Design the bearing tube at the top of a demolition arm's stick, where it hinges on the boom.

Positions are from the stick's middle, along the pin:
- Stick: two 12 mm webs with outer faces at ±130 mm, each with a 152 mm hole for this part.
- Boom fork: inner faces at ±170 mm.
- Pin: 80 mm, greased through an outlet 35 mm from the middle.
- Bearings: two flanged bronze bushes, 95 mm outside and 80 mm long, with flanges 130 mm across and 6 mm thick. They need 1 mm of play to the fork on each side.
- Load: up to about 490 kN across the pin, with slow swinging.

Both bushes must be in line after the stick is welded. Two are needed a year.

Fork, flanges and play leave 2 x (170 - 1 - 6) = 326 mm for the tube, and it uses all of that. The bushes then sit with their middles 123 mm from the centre, almost exactly over the webs at 124. The load goes straight into the webs and hardly bends the tube.

It is sawn from S355 hollow bar, 150 mm outside, and welded into both webs. The webs' holes are 2 mm larger, so the outside needs no machining. Welding pulls the bore out of line, so the 95 mm bore is finished afterwards, in one pass through both ends, and honed. The bush flanges seat on the tube's ends, so these are sawn 2 mm long each and faced in the same setting, square to the bore and 163 mm from the middle. That keeps the 1 mm of play on each side.

The wall of 27.5 mm backs the whole bush flange, since 150 mm is more than its 130. Between the bushes 166 mm stays empty. The pin's grease outlet opens there, and the space feeds both bushes. Chamfers of 1 mm lead them in.

The part in CadQuery (millimetres):

```python
"""Elbow boss."""

import cadquery as cq

PLAY = 1  # side play of each pin joint
LEAD = 1  # lead-in chamfers
BUSH_FLANGE = 6
BIG_PIN = 80
BUSH_WALL = 7.5
BIG_BOSS = 150
BOOM_HALF = 170


def inside(fork):
    """Half the length of the boss that runs in a fork of this inner half width."""
    return fork - PLAY - BUSH_FLANGE


outside = BIG_BOSS
bore = BIG_PIN + 2 * BUSH_WALL
length = 2 * inside(BOOM_HALF)

result = (
    cq.Workplane("XY")
    .workplane(offset=-length / 2)
    .circle(outside / 2)
    .circle(bore / 2)
    .extrude(length)
    .faces("|Z")
    .edges(cq.selectors.RadiusNthSelector(0))
    .chamfer(LEAD)
)
```
